Near each end of a busbar trunking casing, an M5 screw passes from front to back through the chamber that holds live bars. We need the piece that surrounds it: it keeps the screw and any water out of that chamber, bonds the two casing sheets electrically, and takes the screw's 3.5 kN so that the casing isn't crushed. The sheets are bare steel inside, 0.8 mm thick and 16.9 mm apart, with 6.8 mm holes in line. In front, a steel spacer with an 11.5 mm foot bears on the piece 0.6 mm above the sheet; behind, a steel channel with a 6.4 mm hole does so 0.6 mm below. An insulating plate forks round it with a slot 8.6 mm wide. It must never come loose. Yearly need: 120,000.

The piece is a tube riveted into both sheets. Soft C10C wire suits it: it cold-forms quickly at this volume, and its ends can still be rolled over in assembly. It is zinc-plated and passivated black.

The body is 8.4 mm across and 16.9 mm long, which fits the fork, and its shoulders bear on the bare insides of both sheets. Necks of 6.8 mm fill the holes and are rolled out to rims 9.4 mm across and 0.6 mm high. Each sheet is gripped between shoulder and rim, which makes the earth bond and shuts the hole.

The rims are also the faces that the spacer and the channel press on, so the screw's force goes from steel to steel and never bends the sheet. A 5.5 mm bore clears the M5 thread. It leaves 31.7 mm² in the body, and as much at each neck together with the gripped sheet: 3500 N gives 110 MPa, which soft steel carries.

The model, in CadQuery:

```python
"""Pillar. Tube riveted over both shells: it bonds them, bears a screw's force and keeps the screw out of the bar chamber."""

import cadquery as cq

DEPTH = 27.5
LIP = 9
SHEET = 0.8
BACK = LIP - DEPTH
SCREW_HOLE = 5.5
RIM_D = 9.4
PILLAR_D, NECK_D, RIM = 8.4, 6.8, 0.6  # body, riveted necks and their rolled rims
PILLAR_H = -BACK - 2 * SHEET


def stepped_bush(steps, bore):
    """`steps` are (across, long), from the origin up."""
    bush = cq.Workplane("XY")
    for d, length in steps:
        bush = bush.circle(d / 2).extrude(length).faces(">Z").workplane()
    return bush.hole(bore)


end = [(NECK_D, SHEET), (RIM_D, RIM)]
pillar = stepped_bush([*end[::-1], (PILLAR_D, PILLAR_H), *end], SCREW_HOLE)

result = (
    pillar.faces("<Z or >Z")
    .edges(cq.selectors.RadiusNthSelector(-1))
    .chamfer(RIM / 2)
)
```
